A cylinder that may be mounted in any attitude has an energy chain running beside its barrel. This part keeps the chain in its path and carries a circuit board. It stands on two rails with M3 screws 22.5 mm either side of the centre; along the rails take the lower row as 0, the upper is at 240, and a row at 120 already holds the rails with its heads showing. The chain's loop is 66 mm wide, lies 9 to 30 mm above the rails and reaches 305 mm along. A 16 mm wide arm travels up the middle, drawing the chain by a flat wing that reaches 33 mm to one side of the centre; it rides 6.5 mm above the rails on a 10 mm wide key that comes out of the barrel. The chain's fixed end needs M3 threads 15 mm off centre, at 56 and 68. The board's holes are 48 x 72 mm apart, centred at 178, and the chain's cable must cross to the board's side. The cover leaves 87 mm of width. 300 a year.

If the chain may hang any way up, it needs walls on every side. A channel with inturned feet gives them in one folded sheet: the web lies 31 mm above the rails, 1 mm over the chain, and the walls are 70 mm apart, 2 mm clear of the loop on each side. The feet leave 36 mm open between them for the key, and the arm passes above them. At 330 mm long it still covers the bend at full stroke.

I use 1.5 mm DC01, laser-cut, folded feet first and zinc-plated. That thickness holds three turns of M3 thread, enough for the chain's end and a cable clip.

The board goes outside on the web, on four standoffs pressed into 4.2 mm holes. A grommet hole takes the cable through. Holes of 8 mm over the foot screws let a key in, and the feet are notched round the heads of the middle row.

The model, in CadQuery:

```python
"""Board carrier. A channel that stands on both rails: inside it is the energy chain's trough, whichever way the cylinder is mounted, and outside it carries the board. z runs along the rails, whose lower screw row is at 262; x points away from the barrel, with the top of the rails at 40.5; y is 0 on the centre line."""

import cadquery as cq

STROKE = 350
OVERRUN = 3
CLEAR = {3: 3.4, 4: 4.5, 5: 5.5, 6: 6.6, 8: 9.0}
HOUSING_H, PLATE_T = 41, 12
PLATE_TOP = HOUSING_H + PLATE_T
BARREL_W = 75
FACE = BARREL_W / 2
BLOCK_H = 33
RETAINER_H = 10
REAR_BUFFER_T = 8
BARREL_Z = PLATE_TOP + BLOCK_H
NUT_FLANGE_T = 10
NUT_HOME = BARREL_Z + RETAINER_H + REAR_BUFFER_T + OVERRUN
KEY_TOP = 47
PISTON_HOME = NUT_HOME + NUT_FLANGE_T
COVER_MID = 322
RAIL_T = 3
RAIL_SCREWS = (-180, -60, 60, 180)
RAIL_SCREW_Y = 22.5
SHEET_T = 1.5
ARM_TOP = 44
CHAIN_R = 28
CHAIN_W = 21
LUG_AT = 13
LUG_SCREWS = (-6, -18)
CHAIN_PLAY = 1
CARRIER_W, CARRIER_FOOT, CARRIER_Z, CARRIER_L, ACCESS_D = 73, 18.5, 240, 330, 8
PASS_AT = (25, 290)
PASS_HOLE = 8
BOARD_W = 56
BOARD_L = 80
BOARD_Z = 440
BOARD_EDGE = 4
STANDOFF_D = 4.2
CLIP_AT = (14, 250)
LOW_SCREWS, MIDDLE_SCREWS, HIGH_SCREWS = ([(y, COVER_MID + z) for y in (-RAIL_SCREW_Y, RAIL_SCREW_Y)] for z in RAIL_SCREWS[1:])
CARRIER_SCREWS = LOW_SCREWS + HIGH_SCREWS
CHAIN_X = KEY_TOP + SHEET_T + CHAIN_PLAY + CHAIN_W / 2
WEB_X = CHAIN_X + CHAIN_W / 2 + CHAIN_PLAY
ANCHOR_Z = PISTON_HOME + ARM_TOP + STROKE / 2
ANCHOR_SCREWS = [(CHAIN_R - LUG_AT, ANCHOR_Z + z) for z in LUG_SCREWS]
BOARD_HOLES = [(x * (BOARD_W / 2 - BOARD_EDGE), y * (BOARD_L / 2 - BOARD_EDGE)) for x in (-1, 1) for y in (-1, 1)]


def holes(points, d, start, depth):
    """Holes at (y, z) from the level start, depth along x."""
    return cq.Workplane("YZ", origin=(start, 0, 0)).pushPoints(points).circle(d / 2).extrude(depth)


t, foot = SHEET_T, FACE + RAIL_T

inside = (
    cq.Workplane("XY", origin=(foot + t, 0, CARRIER_Z))
    .box(WEB_X - foot - t, CARRIER_W - 2 * t, CARRIER_L, centered=(False, True, False))
    .edges("|Z")
    .fillet(t)
)
gap = cq.Workplane("XY", origin=(foot, 0, CARRIER_Z)).box(
    2 * t, CARRIER_W - 2 * CARRIER_FOOT, CARRIER_L, centered=(False, True, False)
)
carrier = (
    cq.Workplane("XY", origin=(foot, 0, CARRIER_Z))
    .box(WEB_X + t - foot, CARRIER_W, CARRIER_L, centered=(False, True, False))
    .edges("|Z")
    .fillet(2 * t)
    .cut(inside)
    .cut(gap)
    .cut(holes(CARRIER_SCREWS, CLEAR[3], foot, t))
)

# The feet are notched round the rails' middle screws
notch = cq.Workplane("XY", origin=(foot, 0, MIDDLE_SCREWS[0][1])).box(
    t, 2 * RAIL_SCREW_Y + ACCESS_D, ACCESS_D, centered=(False, True, True)
)
carrier = carrier.cut(notch)

for places, d in ((CARRIER_SCREWS, ACCESS_D), ([(y, BOARD_Z + z) for y, z in BOARD_HOLES], STANDOFF_D), ([*ANCHOR_SCREWS, CLIP_AT], 3), ([PASS_AT], PASS_HOLE)):
    carrier = carrier.cut(holes(places, d, WEB_X, t))

result = carrier
```
